A line of mains connectors needs 1,500,000 of these a year, three in each connector: the contact joins one stranded copper core of 0.82 mm² (as much copper as a solid 1.02 mm wire) to a flat pin, 2 mm thick and 4 mm wide, and carries 10 A at up to 70 °C. The pin arrives through a 2.5 × 4.5 mm throat that ends 3.5 mm behind the connector's face and reaches 12 or 15 mm behind that face; the contact may fill a room 4.5 mm wide and 7.2 mm high, centred on the pin, from there back to 30 mm, and a rigid housing can hold it anywhere ahead of 19 mm. Friction on the pins is all that keeps the connector in, so each contact must resist withdrawal with 3.3 to 17 N, over repeated mating.

Phosphor bronze strip, 0.5 mm thick, combines spring and conductor. At this volume a progressive die makes the contact in one piece, which is then tinned and crimped.

Two leaves grip the pin's flat sides. They stand 1.4 mm apart and flare at the mouth, so the pin spreads each by 0.3 mm. I estimate 21 N/mm, about 6 N a leaf, so a contact holds 2 × 6 × 0.3 = 3.6 N at a friction of 0.3 and 5.4 N at 0.45; this needs testing. The leaves taper from 3.8 to 3.4 mm in width. Root stress is 6.2 × 6.7 / (3.8 × 0.5² / 6) = about 260 MPa.

The leaves spring from a closed box, 4.4 × 6.8 × 3.4 mm, whose sides cannot splay as an open channel's would. Its ends give the housing and its cap faces to hold. Behind it an open neck leads to a 3.2 mm barrel, which squeezes the copper to 0.95 mm, 13 % less section.

The model, in FreeCAD:

```python
"""Socket contact. Two tapered spring leaves on a closed box, then an open neck and a crimp barrel"""

import math

import FreeCAD as App
import Part
from FreeCAD import Vector

SKIN = 1.5  # PVC in front of the housing; the leaves' trimming outline starts behind it
CRIMP_D = 0.95
STRIP_T, BEND_R, BOX_W, BOX_H, BOX_Y, BOX_L = 0.5, 1, 4.4, 6.8, 13.8, 3.4
LEAF_W, LEAF_TIP_W, LEAF_R, LEAF_ROOT, LEAF_L, MOUTH_L = 3.8, 3.4, 0.5, 0.8, 6.6, 1.1
LEAF_ANGLE, MOUTH_ANGLE = 9, 21  # a pin spreads each leaf by 0.3, against 6 N
NECK_L, NECK_H, TAPER_L = 4.2, 2.6, 1.2
BARREL_L, BARREL_W, BARREL_H, BARREL_R, WING_H = 3.2, 2.8, 2, 0.8, 3.1
OUTER_R, WEB_Z = BEND_R + STRIP_T, -BOX_H / 2
NECK_Y = BOX_Y + BOX_L
BARREL_Y = NECK_Y + NECK_L + TAPER_L
WIRE_Z = WEB_Z + BARREL_H / 2


def rounded_bar(y, length, width, height, r, z=0):
    """Bar along +y from y, centred on x = 0 and on z, with its long edges rounded."""
    bar = Part.makeBox(width, length, height, Vector(-width / 2, y, z - height / 2))
    long_edges = [e for e in bar.Edges if abs(e.tangentAt(e.FirstParameter).y) > 0.9]
    return bar.makeFillet(r, long_edges)


def channel(y, width, height, r):
    """Open U of contact strip, as a wire across y; r is its outside radius."""
    w, top, inner_r = width / 2, WEB_Z + height, r - STRIP_T
    inner_w, floor = w - STRIP_T, WEB_Z + STRIP_T
    # centres of the bends are at (-cx, cz) and (cx, cz)
    cx, cz = w - r, WEB_Z + r
    k = math.sqrt(0.5)

    def p(x, z):
        return Vector(x, y, z)

    curves = [
        Part.LineSegment(p(-w, top), p(-w, cz)),
        Part.Arc(p(-w, cz), p(-cx - k * r, cz - k * r), p(-cx, WEB_Z)),
        Part.LineSegment(p(-cx, WEB_Z), p(cx, WEB_Z)),
        Part.Arc(p(cx, WEB_Z), p(cx + k * r, cz - k * r), p(w, cz)),
        Part.LineSegment(p(w, cz), p(w, top)),
        Part.LineSegment(p(w, top), p(inner_w, top)),
        Part.LineSegment(p(inner_w, top), p(inner_w, cz)),
        Part.Arc(p(inner_w, cz), p(cx + k * inner_r, cz - k * inner_r), p(cx, floor)),
        Part.LineSegment(p(cx, floor), p(-cx, floor)),
        Part.Arc(p(-cx, floor), p(-cx - k * inner_r, cz - k * inner_r), p(-inner_w, cz)),
        Part.LineSegment(p(-inner_w, cz), p(-inner_w, top)),
        Part.LineSegment(p(-inner_w, top), p(-w, top)),
    ]
    return Part.Wire([c.toShape() for c in curves])


def prism(points, direction):
    """Solid from the corners of a flat polygon, extruded along a vector."""
    return Part.Face(Part.makePolygon(points + points[:1])).extrude(direction)


def polar(length, angle):
    """Vector in XY of a length, at an angle in degrees from +x."""
    a = math.radians(angle)
    return Vector(length * math.cos(a), length * math.sin(a), 0)


crimped = True

x, front = (BOX_W - STRIP_T) / 2, BOX_Y - LEAF_R
root = Vector(x, BOX_Y - LEAF_ROOT, 0)
nip = root + polar(LEAF_L, -90 - LEAF_ANGLE)
mouth = nip + polar(MOUTH_L, -90 + MOUTH_ANGLE)
side = [(SKIN, LEAF_TIP_W / 2), (nip.y, LEAF_TIP_W / 2), (root.y, LEAF_W / 2), (BOX_Y, LEAF_W / 2), (BOX_Y, BOX_H), (NECK_Y, BOX_H)]


def leaf_face(d):
    """Corners of a leaf's face at d from the middle of the strip, before bending radii."""
    root_turn, nip_turn = LEAF_ANGLE / 2, (LEAF_ANGLE + MOUTH_ANGLE) / 2
    return [
        Vector(x + d, front, 0),
        root + polar(d / math.cos(math.radians(root_turn)), -root_turn),
        nip + polar(d / math.cos(math.radians(nip_turn)), nip_turn - LEAF_ANGLE),
        mouth + polar(d, MOUTH_ANGLE),
    ]


outer, inner = leaf_face(STRIP_T / 2), leaf_face(-STRIP_T / 2)
leaf = prism(outer + inner[::-1], Vector(0, 0, LEAF_W)).translated(Vector(0, 0, -LEAF_W / 2))
for corner, r in ((outer[1], OUTER_R), (inner[1], BEND_R), (outer[2], BEND_R), (inner[2], OUTER_R)):
    edge = min(leaf.Edges, key=lambda e: e.CenterOfMass.distanceToPoint(corner))
    leaf = leaf.makeFillet(r, [edge])

# the roof's dovetail seam is swaged shut and drawn as solid
box = rounded_bar(front, NECK_Y - front, BOX_W, BOX_H, OUTER_R).cut(
    rounded_bar(front, NECK_Y - front, BOX_W - 2 * STRIP_T, BOX_H - 2 * STRIP_T, BEND_R)
)

outline = prism(
    [Vector(-BOX_W, y, -z) for y, z in side] + [Vector(-BOX_W, y, z) for y, z in side[::-1]],
    Vector(2 * BOX_W, 0, 0),
)
root_edges = []
for e in outline.Edges:
    c = e.CenterOfMass
    if abs(c.x) < 1 and abs(c.y - BOX_Y) < 0.01 and abs(c.z) < LEAF_W:
        root_edges.append(e)
outline = outline.makeFillet(LEAF_R, root_edges)

neck = Part.Face(channel(NECK_Y, BOX_W, NECK_H, OUTER_R)).extrude(Vector(0, NECK_L, 0))

taper_start = channel(NECK_Y + NECK_L, BOX_W, NECK_H, OUTER_R)
if crimped:
    taper = Part.makeLoft([taper_start, channel(BARREL_Y, BARREL_W, NECK_H, BARREL_R)], True, True)
    barrel = rounded_bar(BARREL_Y, BARREL_L, BARREL_W, BARREL_H, BARREL_R, WIRE_Z)
    barrel = barrel.cut(Part.makeCylinder(CRIMP_D / 2, BARREL_L, Vector(0, BARREL_Y, WIRE_Z), Vector(0, 1, 0)))
    # where the wings meet
    d, barrel_top = STRIP_T / math.sqrt(2), WEB_Z + BARREL_H
    groove = prism(
        [
            Vector(d, BARREL_Y, barrel_top),
            Vector(0, BARREL_Y, barrel_top + d),
            Vector(-d, BARREL_Y, barrel_top),
            Vector(0, BARREL_Y, barrel_top - d),
        ],
        Vector(0, BARREL_L, 0),
    )
    barrel = barrel.cut(groove)
else:
    taper = Part.Face(taper_start).extrude(Vector(0, TAPER_L, 0))
    barrel = Part.Face(channel(BARREL_Y, BOX_W, WING_H, OUTER_R)).extrude(Vector(0, BARREL_L, 0))

result = (
    box.fuse([leaf, leaf.mirror(Vector(0, 0, 0), Vector(1, 0, 0))])
    .common(outline)
    .fuse([neck, taper, barrel])
    .removeSplitter()
)
Part.show(result)
```
